Enamelled wire must not touch the steel in the 27 slots of our motor's core. Each slot needs a lining, 1,350,000 a year in all.

Across the core, a slot is 2.9 wide at its floor, at radius 31.7, and 7.0 wide under the tooth tips, at radius 49.3. The floor's corners have a radius of 0.5. The core is 30 long, with a 1 mm insulating plate on each end that has the same slots. Two coils share the slot, one against each side. Near the floor they leave only 0.35 mm a side for insulation.

After winding, a wedge 0.5 thick is pushed in under the tips and should close against your part. The lining goes in from the end of the core, before the wire. Expect 115 °C, and 150 °C for some seconds.

The tight place is the slot's floor. Film of 0.25 mm leaves about 0.1 a side between the coils, which the winder needs. PET film does this cheaply. It is cut flat on a steel-rule die and folded hot, so it keeps its trough shape while it slides in.

The trough follows the slot, with 0.5 outside its floor corners and 0.25 inside, so it lies flat on the steel and steals no room from the first turns. It is 32 long, through the core and both end plates, so the wire meets no bare edge where it leaves the slot.

The legs stop about 0.53 short of the tooth tips. The wedge then lands on their ends and closes the insulation all round. The 150 °C peaks are hard on polyester and need a test on the wound core.

The part in FreeCAD (millimetres):

```python
"""Slot liner."""

import math
import FreeCAD as App
import Part
from FreeCAD import Vector

TEETH = 27
TOOTH_PITCH = 360 / TEETH
STATOR_D = 102
SHEET_T = 0.5
SHEETS = 60
STACK_H = SHEETS * SHEET_T  # the core's steel sheets are counted to this height, within one sheet
TOOTH_W = 4.5
SLOT_FLOOR_R = 31.7
TIP_UNDER = 49.4  # along a tooth, to the underside of its tip
SLOT_MOUTH = 2
SLOT_CORNER_R = 0.5
PLATE_T = 1
LINER_T = 0.25
WEDGE_T = 0.5
COIL_LEG = STACK_H + 2 * PLATE_T


def tan(degrees):
    return math.tan(math.radians(degrees))


def slot_corners(mouth=SLOT_MOUTH):
    """A winding slot about +X, from one side of its mouth round to the other."""
    half = TOOTH_PITCH / 2
    floor = Vector(SLOT_FLOOR_R, SLOT_FLOOR_R * tan(half) - TOOTH_W / 2 / math.cos(math.radians(half)), 0)
    under = App.Rotation(Vector(0, 0, 1), half).multVec(Vector(TIP_UNDER, -TOOTH_W / 2, 0))
    throat = Vector(under.x + (under.y - mouth / 2) * tan(half), mouth / 2, 0)
    side = [Vector(STATOR_D / 2 + 0.5, mouth / 2, 0), throat, under, floor]
    return side + [Vector(p.x, -p.y, 0) for p in side[::-1]]


def liner_short():
    """The liner's legs end on the wedge, so far short of the tips."""
    return WEDGE_T / math.cos(math.radians(TOOTH_PITCH / 2)) + LINER_T * tan(TOOTH_PITCH / 2)


def upright_edges(shape, x):
    """The full-height edges at this x."""
    return [e for e in shape.Edges
            if abs(e.Length - COIL_LEG) < 1e-4 and abs(e.CenterOfMass.x - x) < 1e-4]


under, floor = slot_corners()[2:4]
along = (under - floor).normalize()
end = under - along * liner_short()
inward = along.cross(Vector(0, 0, LINER_T))
side = [end + inward, end, floor]
inner_floor = floor + inward + along * (LINER_T * tan(45 - TOOTH_PITCH / 4))
corners = side + [Vector(p.x, -p.y, 0) for p in side[::-1]] + [Vector(inner_floor.x, -inner_floor.y, 0), inner_floor]

liner = Part.Face(Part.makePolygon(corners + corners[:1])).extrude(Vector(0, 0, COIL_LEG))
liner = liner.makeFillet(SLOT_CORNER_R - LINER_T, upright_edges(liner, inner_floor.x))
liner = liner.makeFillet(SLOT_CORNER_R, upright_edges(liner, floor.x))

result = liner
Part.show(result)
```
